- A rudder actuator sits in a pod behind a vessel's tail cone. Its one cable, 16 mm thick, has to reach the cone, and this part leads it there.
- Datum: the pod's inner wall at its nose, on the centreline. There the way runs level, fore and aft, through a wall of 8 mm.
- Other end: the cone's outer face, 710 mm forward and 278 mm below the datum. The way enters square to a 5 mm wall, its axis leaning 15° aft of vertical.
- Between them runs a hollow arm with a 150 mm bore, whose axis falls forward from the datum at 20°. The part must stay inside it.
- The cable is pushed in from the pod and taken on by hand in the cone.
- Under water all its life, and out of reach once the arm is welded.
- Needed: six a year.

Nobody can get at this cable inside the arm, so it needs a smooth, continuous way that a hand can push it through. A tube 30 mm across with a 2.5 mm wall leaves a 25 mm bore, 9 mm more than the cable.

The two ends point in different directions: nearly upright at the cone, level at the pod. One length of annealed 6061 tube with two bends joins them, 58° near the cone and 17° near the pod. Both have a 75 mm radius, so the bender needs one tool, and the cable slides round without a kink. Such a bend stretches the outside of the tube by 15 / 75, or 20%. In the T6 temper 6061 tears at about 10 to 12%; annealed, it bears about 25%. The guide carries little but the cable, so it can stay soft. The long straight between them, about 590 mm, keeps within the arm's bore.

The tube passes through each wall and ends 3 mm inside the cone's and 8 mm inside the pod's. That leaves an edge for a weld all round. Welded at both ends, it keeps the cable dry even if a seam of the arm should weep.

The model, in OpenSCAD:

```openscad
/*
Lead guide. The rudder's lead is pushed down it from the pod, and taken on by hand in the cone before the stern drive goes in.

x points to port, y aft from the vessel's bow, and z up from the waterline; the brief's datum lies at (0, 7580, -540).
*/

$fn = 360;

PAD = 12;  // the tail cone's flange
FLANGE = 20;
SHIM = 3;
HULL_SKIN = 5;
AXIS_Z = -1025;
BARREL_FRONT = 400;
SHELL_LENGTH = 1980;
BARREL_BACK = BARREL_FRONT + 3 * SHELL_LENGTH;
END_R = 333;
CONE_LENGTH = 795;
TAIL_CONE = [[124, HULL_SKIN], [END_R, CONE_LENGTH]];  // radius, distance
CONE_BASE = BARREL_BACK + FLANGE + SHIM + PAD;
CONE_WAY_Y = 6870;
POD_NOSE = 7580;
POD_WAY = 30;
ARM_Z = -540;
GUIDE_WALL = 2.5;
GUIDE_BEND = 75;
GUIDE_IN = 8;

CONE_SLOPE = (TAIL_CONE[1][0] - TAIL_CONE[0][0]) / (TAIL_CONE[1][1] - TAIL_CONE[0][1]);

// Of the tail cone, so far from its flange.
function flank_radius(distance) =
    END_R - CONE_SLOPE * distance + HULL_SKIN * norm([1, CONE_SLOPE]);

// A point [y, z] so far out from the top of the tail cone, square to its flank.
function on_cone(y, out) =
    [y, AXIS_Z + flank_radius(y - CONE_BASE)] + out * [CONE_SLOPE, 1] / norm([1, CONE_SLOPE]);

// [y, z], from the cone to the pod
GUIDE_CORNERS = [
    on_cone(CONE_WAY_Y, -GUIDE_IN),
    on_cone(CONE_WAY_Y, 90),
    [POD_NOSE - 70, ARM_Z],
    [POD_NOSE + GUIDE_IN, ARM_Z]
];
LAST = len(GUIDE_CORNERS) - 1;

function leg(i) = GUIDE_CORNERS[i + 1] - GUIDE_CORNERS[i];
function heading(i) = atan2(leg(i)[1], leg(i)[0]);
function turn(i) = heading(i - 1) - heading(i);
function along(h) = [cos(h), sin(h)];
function across(h) = [-sin(h), cos(h)];

function bend_centre(i) =
    GUIDE_CORNERS[i]
    - GUIDE_BEND * tan(turn(i) / 2) * along(heading(i - 1))
    - GUIDE_BEND * across(heading(i - 1));

// Stations [[y, z], heading] round the bend at a corner.
function bend(i) =
    let (steps = ceil($fn * turn(i) / 360))
    [for (k = [0 : steps])
        let (h = heading(i - 1) - turn(i) * k / steps)
        [bend_centre(i) + GUIDE_BEND * across(h), h]];

lead_guide_path = [
    [GUIDE_CORNERS[0], heading(0)],
    for (i = [1 : LAST - 1]) each bend(i),
    [GUIDE_CORNERS[LAST], heading(LAST - 1)]
];

// A circle of points about a station, square to the path.
function ring(station, r) =
    [for (j = [0 : $fn - 1])
        let (
            a = 360 * j / $fn,
            p = station[0] + r * sin(a) * across(station[1])
        )
        [r * cos(a), p[0], p[1]]];

module tube(path, r, wall) {
    n = len(path);
    // aft along the outside, then back along the bore
    rings = [
        for (i = [0 : n - 1]) ring(path[i], r),
        for (i = [n - 1 : -1 : 0]) ring(path[i], r - wall)
    ];
    count = len(rings);
    polyhedron(
        points = [for (points = rings) each points],
        faces = [
            for (i = [0 : count - 1], j = [0 : $fn - 1])
                let (
                    here = i * $fn,
                    next = (i + 1) % count * $fn,
                    k = (j + 1) % $fn
                )
                each [
                    [here + j, here + k, next + k],
                    [here + j, next + k, next + j]
                ]
        ],
        convexity = 6
    );
}

tube(lead_guide_path, POD_WAY / 2, GUIDE_WALL);
```
